Two of these on each aerial camera, 400 a year, carry the folding eyes by which it hangs from a neck sling. Each holds a 3 mm pin across the camera, 6.3 mm off the flat face of a 4 mm aluminium front panel; on the pin swings an eye 13.3 mm wide with a 0.6 mm spring washer at each side, from hanging flat to pointing straight forward, where its heel must land on the bracket 4.3 mm behind the pin and 2.5 mm above it. The sling pulls up with 50 N, 20.5 mm out from the pin, and the panel leaves 6 mm above the pin, 25 mm below it and 14 mm to each side. Within that space one of the panel's own M2.5 countersunk screws lies flush, 8.8 mm outboard of the pin's middle and 2 mm below the pin.

The heel's short lever governs: 50 × 20.5 / 2.5 = 410 N pulls the pin forward while the heel presses back.

Two ears, 2 mm thick and 14.5 mm apart, take the eye and its washers. Each keeps (8 − 3) × 2 = 10 mm² beside the pin, so 205 N gives about 21 MPa. The floor between them is 2 mm thick, which puts its face at the heel's 4.3 mm. It sees 410 × 14.5 / 8 = 743 N mm on 5.3 mm³, or 140 MPa. Aluminium 6061-T6 yields at about 275 MPa.

The foot runs 20 mm below the pin and holds two countersunk M3 screws, 9 and 16 mm down, where the folded eye can lie over their sunk heads. The bracket reaches 9.25 mm to each side and so covers over half of the panel screw's head: it goes on after that screw, and must come off before the panel can. The pin holes are 2.97 mm, so the pin sits tight.

The side profile is milled and reamed from bar, then the gap is opened between the ears. Paint finishes it.

The part in OpenSCAD (millimetres):

```openscad
// Rest bracket.

$fn = 96;

SUNK = 0.2;  // a flat head lies this deep where another piece covers it
CLEARANCE = [[2, 2.4], [2.5, 2.9], [3, 3.4], [4, 4.5]];  // ISO 273
FLAT_HEAD = [[2, 1.2], [2.5, 1.5], [3, 1.65]];  // ISO 2009: height
TIGHT = 0.03;

REST_W = 18.5;
REST_EAR = 2;
REST_R = 4;
REST_BASE = 2;
REST_AXIS = 6.3;
REST_SCREWS = [-9, -16];

eps = 0.01;

// Seat and clearance hole of an ISO 2009 screw, head towards +z.
module countersink(d, depth) {
    height = lookup(d, FLAT_HEAD) + SUNK;
    r = d / 2 + height;
    translate([0, 0, -r])
        cylinder(h = r + eps, r1 = 0, r2 = r + eps);
    translate([0, 0, -depth - eps])
        cylinder(h = depth + eps, d = lookup(d, CLEARANCE));
}

module base() {
    translate([-REST_W / 2, 0, -20])
        cube([REST_W, REST_BASE, 20 + REST_R]);
}

module ears() {
    fillet = REST_R - 0.1;
    rotate([90, 0, 90])
        linear_extrude(REST_W, center = true)
            hull() {
                translate([0, -REST_R])
                    square([REST_AXIS + REST_R - fillet, 2 * REST_R]);
                for (side = [-1, 1])
                    translate([REST_AXIS + REST_R - fillet, side * (REST_R - fillet)])
                        circle(fillet);
            }
}

module gap() {
    translate([-REST_W / 2 + REST_EAR, REST_BASE, -20])
        cube([REST_W - 2 * REST_EAR, 12 - REST_BASE, 30]);
}

difference() {
    union() {
        base();
        ears();
    }
    gap();

    translate([0, REST_AXIS, 0])
        rotate([0, 90, 0])
            cylinder(h = REST_W + 2 * eps, d = 3 - TIGHT, center = true);

    for (z = REST_SCREWS)
        translate([0, REST_BASE, z])
            rotate([-90, 0, 0])
                countersink(3, REST_BASE);
}
```
